This part carries a small indoor robot's arm on its turning waist, 600 a year. From the waist plate's face and axis (x forward, y left, z up) it stands on a 46 mm spigot 3 high, a 3 mm dowel at (-8, -44) and four M6 at (±22, ±44.5), and holds the shoulder axis, along y, at z 112: there a gear of 70 mm has its output face at y 16 (45 mm across, 10 mm centre dowel, eight M5 on 30, 3 mm dowel 17 above centre), a 42 × 7 bearing lies at y -27 to -34, and an 8 mm stop pin with its tip at y -24.3 sweeps the rear half at radius 28, between two 9 × 6 mm buffers, under 92 N m. The fork outside narrows to y -36.5; a 14.5 mm harness rises inside and leaves through the bearing, clamped by M3 at (27, 5, 46), with M4 earth at (-34.5, -18, 46), and covers take M3 at (6, ±71.5, 4), (31, 0, 59) and (-34.5, ±12, 63).

A harness has to rise through the middle and turn out sideways, so the frame is a hollow column with two ears. That suits a sand casting in A356-T6 round one core, with 1° of draft, milled afterwards at its seats.

The column is about 70 × 72 mm with 8 mm walls. A window in its back gives access to the harness. Under the drive's torque the walls are weakest in the gear's ear, 24 mm under the axis: 9.5 mm thick and 67 mm long, a section modulus of about 7,100 mm³. There 92 N m makes 13 MPa, so stiffness and casting set the walls.

The stop is loaded harder. At radius 28, 92 N m is 3.3 kN, which the pin's tip puts on 8 × 3.2 mm of the groove's step: 128 MPa. The bearing pushes back as hard on the ring between its seat and the groove, 2.5 × 9 mm on each side: about 73 MPa. As cast, A356 yields near 83 MPa and the step would be crushed, so the casting must be heat-treated to T6, which yields at 165 MPa.

The ears end near y ±34 at the axis, about 2.4 mm inside the fork's narrow place. Their draft brings this down to 1.8 mm at the foot of its sweep, 35.5 mm lower. A 6 mm web carries the gear. A 39 mm bore from the bearing's side lets the eight output screws in. The bearing's seat goes 2 mm deeper than the bearing, for a spring washer and shim.

Below 24 mm under the axis the gear's room stays closed; above that it opens to both sides, so its thin wall ends in solid lands. The stop pin's groove has a deeper step that stops its tip.

CAD program (CadQuery, mm):

```python
"""Shoulder frame. The waist plate's face lies at z 188 here, and the shoulder axis at z 300."""

import math
import cadquery as cq

SHOULDER_HEIGHT = 300
LIMITS = {"J1": (-150, 150), "J2": (-60, 120), "J3": (-110, 120), "J5": (-90, 90), "J6": (-200, 200)}
OVERRUN = 1.5  # from the controller's limit to the buffer
DRAFT = 1
CAST_FILLET = 3
LEAD_IN = 0.5
MILLED_FIT = 0.08
PIN_GRIP = 0.02
CLEARANCE = {2.5: 2.9, 3: 3.4, 4: 4.5, 5: 5.5, 6: 6.6, 8: 9}
WASHERS = {4: (4.3, 9, 0.8), 6: (6.4, 12, 1.6), 8: (8.4, 16, 1.6)}  # ISO 7089
TAP_DEPTH = 9.5
EARTH_LUG = (9, 0.8, 8)
SKIRT_RADIUS = 75
NECK_HALF = 42
NECK_RADIUS = 52
SKIRT_SCREW, SKIRT_SEAT, SKIRT_POST = (6, 192), 71.5, 11
THROAT_SCREW = (0, 247)
THROAT_SEAT_X = 31
THROAT_SEAT = 14
WAIST_FLANGE_Z = (181, 188)
WAIST_SPIGOT = (46, 191)
FLOOR_PIN = (-8, -44)
FLOOR_Z, FLOOR_X, FLOOR_HALF, FLOOR_CORNER = (WAIST_FLANGE_Z[1], 196.5), (-41, 37), 54, 18
FLOOR_BOLT, FLOOR_SEAT = (22, 44.5), (194.5, 5, 37.5)  # the bolts' seats: level, radius of their sides, inner end
COLUMN_X, COLUMN_HALF, COLUMN_WALL, COLUMN_TOP, COLUMN_WINDOW = (-37, 33.5), 36, 8, 260, 222
EAR_RADIUS, EAR_INSIDE, EAR_WEB = 36, (-20, 8.5), 6
EAR_LAND_Z = 276  # from here up the gear's room lies open to both sides, so that its wall ends in two lands
NECK_PILLARS, NECK_PILLAR_X, NECK_SEAT = [(-12, 251), (12, 251)], -34.5, 12
COLUMN_CLAMP, COLUMN_CLAMP_WAY, COLUMN_SEAT_X = (-8, 234), 10, 27  # holds the harness clear of the J2 output screws
COLUMN_EARTH = (-18, 234)
ARM_SEAM = 56
CLOCK_PIN_D, CLOCK_PIN_PROUD = 3, 3
GEAR_OUTER, GEAR_LENGTH, GEAR_FLANGE = 70, 40, 45
OUTPUT_PCD, OUTPUT_SCREW, OUTPUT_COUNT = 30, 5, 8
OUTPUT_CLOCK_RADIUS, OUTPUT_CENTRE_D = 17, 10  # clock, centre: the link's dowels, which slide into the gear
GEAR_PILOT = 2
GEAR_ROOM = 3
OUTPUT_ROOM = 0.5
BEARING_OUTER, BEARING_WIDTH = 42, 7  # 6806
IDLER_REACH, IDLER_STOP_RADIUS, IDLER_PIN, IDLER_GROOVE = 22, 28, 8, 9
WAVE_WASHER, SHIM = 1.5, 0.5  # the seat's depth below the cheek is gauged, and a shim of 0.1 to 1 is chosen that leaves the washer this height within 0.1
STOP_PINS = {"J2": (115, 29.5, 5), "J3": (180, 21.5, 3), "J5": (180, 21.5, 4)}
STOP_STEP = 4
STOP_GAP = 0.8
STOP_SINK = 2.2
TRUNK = 14
CLAMP_BAND = 0.8
CLAMP_LINING = 1.2


def polar(radius, angle, centre=(0, 0)):
    return centre[0] + radius * math.cos(math.radians(angle)), centre[1] + radius * math.sin(math.radians(angle))


def slope(angle):
    return math.tan(math.radians(angle))


def circle_of(pcd, count, start=0, centre=(0, 0)):
    return [polar(pcd / 2, start + 360 * k / count, centre) for k in range(count)]


def discs(d, spots):
    return lambda plane: plane.pushPoints(spots).circle(d / 2)


def oblong(x0, x1, y0, y1, radius=0):
    sketch = cq.Sketch().push([((x0 + x1) / 2, (y0 + y1) / 2)]).rect(x1 - x0, y1 - y0).reset()
    return sketch.vertices().fillet(radius).reset() if radius else sketch


def arc_slot(centre, radius, start, end, width):
    middle, outer, inner = (start + end) / 2, radius + width / 2, radius - width / 2
    return lambda plane: (
        plane.moveTo(*polar(outer, start, centre))
        .threePointArc(polar(outer, middle, centre), polar(outer, end, centre))
        .threePointArc(polar(width / 2, end + 90, polar(radius, end, centre)), polar(inner, end, centre))
        .threePointArc(polar(inner, middle, centre), polar(inner, start, centre))
        .threePointArc(polar(width / 2, start - 90, polar(radius, start, centre)), polar(outer, start, centre))
        .close()
    )


def upright(z):
    """A workplane for a plan (x, y)."""
    return cq.Workplane("XY", origin=(0, 0, z))


def across(draw, y0, y1):
    """Extrudes a side view (x, z) between two values of y."""
    return draw(cq.Workplane("XZ", origin=(0, y0, 0))).extrude(y0 - y1)


def lengthwise(x):
    """A workplane for an end view (y, z)."""
    return cq.Workplane("YZ", origin=(x, 0, 0))


def seat(origin, normal, d, depth):
    """A bore with a lead-in, sunk into the face at a place."""
    r = d / 2
    bore = (
        cq.Workplane("XZ")
        .polyline([(0, 1), (r + LEAD_IN + 1, 1), (r, -LEAD_IN), (r, -depth), (0, -depth)])
        .close()
        .revolve(360, (0, 0, 0), (0, 1, 0))
    )
    return bore.val().moved(cq.Location(cq.Plane(origin, (1, 0, 0), normal)))


def clamp_radius(bore):
    return bore / 2 + CLAMP_LINING + CLAMP_BAND


def clamp_reach(bore):
    """From the middle of a clamp's loop to its screw."""
    return clamp_radius(bore) + 4


def stop_travel(joint, past):
    """Bearings of the pin, in the link that lies inside the fork, at so many degrees past the first touch of each buffer."""
    pin = STOP_PINS[joint][0]
    low, high = sorted(pin + 90 - a if joint == "J2" else pin + a for a in LIMITS[joint])
    return low - OVERRUN - past, high + OVERRUN + past


def stop_ends(joint):
    """Bearings of the two buffers."""
    return stop_travel(joint, 2 * math.degrees(math.asin((IDLER_PIN + IDLER_GROOVE) / 4 / IDLER_STOP_RADIUS)))


def stop_floor(joint, seam):
    return seam - STOP_SINK - STOP_PINS[joint][1] - STOP_GAP + STOP_STEP


def stop_grooves(joint, z, seam):
    """The groove with the buffers, and the deeper one whose ends stop the pin's tip; each with its floor."""
    landing = stop_travel(joint, STOP_PINS[joint][2] - math.degrees((IDLER_GROOVE - IDLER_PIN) / 2 / IDLER_STOP_RADIUS))
    return [(arc_slot((0, z), IDLER_STOP_RADIUS, *ends, IDLER_GROOVE), stop_floor(joint, seam) - step) for ends, step in ((stop_ends(joint), 0), (landing, STOP_STEP))]


def idle_floor(seam):
    return seam - IDLER_REACH - BEARING_WIDTH - WAVE_WASHER - SHIM


def gear_room_floor(seam):
    return seam - GEAR_LENGTH + GEAR_PILOT


def hub_seats(body, joint, z, half, seam, web):
    """The link inside a fork. The hole for the gear's centre dowel is reamed from the side of the idle bearing, in line with its seat."""
    face, room, centre = seam - GEAR_LENGTH, gear_room_floor(seam), [(0, z)]
    output_holes = circle_of(OUTPUT_PCD, OUTPUT_COUNT, 90 + 180 / OUTPUT_COUNT, (0, z))
    output_pin = polar(OUTPUT_CLOCK_RADIUS, 90, (0, z))
    body = (
        body.cut(across(discs(GEAR_OUTER + GEAR_ROOM, centre), room, seam))
        .cut(seat((0, room, z), (0, 1, 0), GEAR_FLANGE + OUTPUT_ROOM, GEAR_PILOT))
        .cut(across(discs(CLEARANCE[OUTPUT_SCREW], output_holes), 0, face))
        .cut(across(discs(OUTPUT_CENTRE_D - PIN_GRIP, centre), 0, face))
        .cut(across(discs(CLOCK_PIN_D - PIN_GRIP, [output_pin]), 0, face))
        .cut(across(discs(BEARING_OUTER - 3, centre), -seam, face - web))
        .cut(seat((0, -half, z), (0, -1, 0), BEARING_OUTER, half - idle_floor(seam)))
    )
    for groove, floor in stop_grooves(joint, z, seam):
        body = body.cut(across(groove, -seam, -floor))
    return body


def shoulder_frame_skin():
    bottom, x = FLOOR_Z[0], SKIRT_SCREW[0]
    outline = (
        cq.Workplane("XZ")
        .moveTo(-NECK_RADIUS, 0)
        .lineTo(NECK_RADIUS, 0)
        .lineTo(NECK_RADIUS, SHOULDER_HEIGHT)
        .lineTo(EAR_RADIUS, SHOULDER_HEIGHT)
        .threePointArc((0, SHOULDER_HEIGHT + EAR_RADIUS), (-EAR_RADIUS, SHOULDER_HEIGHT))
        .lineTo(-NECK_RADIUS, SHOULDER_HEIGHT)
        .close()
        .extrude(NECK_HALF, both=True)
    )
    column = (
        upright(bottom)
        .placeSketch(oblong(*COLUMN_X, -COLUMN_HALF, COLUMN_HALF, 6))
        .extrude(SHOULDER_HEIGHT + EAR_RADIUS + 1 - bottom, taper=DRAFT)
        .intersect(outline)
    )
    floor = (
        upright(bottom)
        .placeSketch(oblong(*FLOOR_X, -FLOOR_HALF, FLOOR_HALF, FLOOR_CORNER))
        .extrude(FLOOR_Z[1] - bottom, taper=2 * DRAFT)
    )
    body = column.union(floor)
    inner, outer = FLOOR_HALF - 3, SKIRT_SEAT + 2.5
    for way in (-1, 1):
        post = (
            upright(bottom)
            .center(x, way * (inner + outer) / 2)
            .rect(SKIRT_POST, outer - inner)
            .extrude(SKIRT_SCREW[1] + 5 - bottom, taper=2 * DRAFT)
        )
        body = body.union(post)
    return body.intersect(
        cq.Workplane("XY").box(2 * SKIRT_RADIUS, 2 * SKIRT_SEAT, 2 * SHOULDER_HEIGHT, centered=(True, True, False))
    )


def shoulder_frame_room(past=1):
    """The cored room of the column, its rear window and the gap between its ears."""
    back, front, half = COLUMN_X[0] + COLUMN_WALL, COLUMN_X[1] - COLUMN_WALL, COLUMN_HALF - COLUMN_WALL
    (near, far), top = EAR_INSIDE, SHOULDER_HEIGHT + EAR_RADIUS + past
    core = (
        lengthwise(back)
        .polyline([(-half, FLOOR_Z[1]), (half, FLOOR_Z[1]), (half, COLUMN_WINDOW + 4), (far, COLUMN_TOP - 6), (far, COLUMN_TOP),
                   (near, COLUMN_TOP), (near, COLUMN_TOP - 6), (-half, COLUMN_WINDOW + 4)])
        .close()
        .extrude(front - back)
        .edges("not >Z")
        .fillet(CAST_FILLET)
    )
    gap = (
        lengthwise(COLUMN_X[0] - past)
        .placeSketch(oblong(near, far, COLUMN_TOP, top))
        .extrude(COLUMN_X[1] - COLUMN_X[0] + 2 * past)
    )
    window = (
        lengthwise(COLUMN_X[0] - past)
        .placeSketch(oblong(-half, half, FLOOR_Z[1], COLUMN_WINDOW, CAST_FILLET))
        .extrude(past - COLUMN_X[0])
    )
    return core.union(gap).union(window)


def ear_half():
    return COLUMN_HALF - (SHOULDER_HEIGHT - FLOOR_Z[0]) * slope(DRAFT)


def column_pillar():
    return COLUMN_CLAMP[0] + clamp_reach(TRUNK), COLUMN_CLAMP[1]


def floor_bolts():
    return [(u * FLOOR_BOLT[0], v * FLOOR_BOLT[1]) for u in (-1, 1) for v in (-1, 1)]


frame = shoulder_frame_skin().cut(shoulder_frame_room())
frame = frame.cut(seat((0, 0, FLOOR_Z[0]), (0, 0, -1), WAIST_SPIGOT[0], FLOOR_Z[1] + 1 - FLOOR_Z[0]))

# A dowel that only clocks has a slot that points at the feature that locates.
width = CLOCK_PIN_D + MILLED_FIT
frame = frame.cut(
    upright(FLOOR_Z[0])
    .center(*FLOOR_PIN)
    .slot2D(1 + width, width, math.degrees(math.atan2(-FLOOR_PIN[1], -FLOOR_PIN[0])))
    .extrude(CLOCK_PIN_PROUD + 0.5)
)
frame = frame.cut(upright(FLOOR_Z[0]).pushPoints(floor_bolts()).circle(CLEARANCE[6] / 2).extrude(FLOOR_Z[1] - FLOOR_Z[0]))
level, radius, end = FLOOR_SEAT
half = WASHERS[6][1] / 2 + radius
for x, y in floor_bolts():
    frame = frame.cut(
        cq.Workplane("XZ", origin=(0, math.copysign(end, y), 0))
        .placeSketch(oblong(x - half, x + half, level, level + 3 * radius, radius))
        .extrude(-math.copysign(SKIRT_RADIUS - end, y))
    )

frame = hub_seats(frame, "J2", SHOULDER_HEIGHT, ear_half(), ARM_SEAM, EAR_WEB)
room = gear_room_floor(ARM_SEAM)
frame = frame.cut(
    cq.Workplane("XZ", origin=(0, room, 0))
    .placeSketch(oblong(*COLUMN_X, EAR_LAND_Z, SHOULDER_HEIGHT))
    .extrude(room - COLUMN_HALF)
)
for way in (-1, 1):
    frame = frame.cut(across(discs(3, [SKIRT_SCREW]), way * SKIRT_SEAT, way * (SKIRT_SEAT - TAP_DEPTH)))

back, front = COLUMN_X
frame = (
    frame.cut(lengthwise(back).pushPoints(NECK_PILLARS).circle(NECK_SEAT / 2).extrude(NECK_PILLAR_X - back))
    .cut(lengthwise(back).pushPoints(NECK_PILLARS).circle(3 / 2).extrude(NECK_PILLAR_X + TAP_DEPTH - back))
    .cut(
        lengthwise(back)
        .center(COLUMN_EARTH[0] + EARTH_LUG[0] / 2, COLUMN_EARTH[1])
        .slot2D(EARTH_LUG[0] + NECK_SEAT, NECK_SEAT)
        .extrude(NECK_PILLAR_X - back)
    )
    .cut(lengthwise(back).pushPoints([COLUMN_EARTH]).circle(4 / 2).extrude(-back))
    .cut(lengthwise(back).pushPoints([column_pillar()]).circle(COLUMN_CLAMP_WAY / 2).extrude(COLUMN_SEAT_X - back))
    .cut(lengthwise(THROAT_SEAT_X).pushPoints([THROAT_SCREW]).circle(THROAT_SEAT / 2).extrude(front - THROAT_SEAT_X))
    .cut(lengthwise(0).pushPoints([column_pillar(), THROAT_SCREW]).circle(3 / 2).extrude(front))
)

result = frame
```
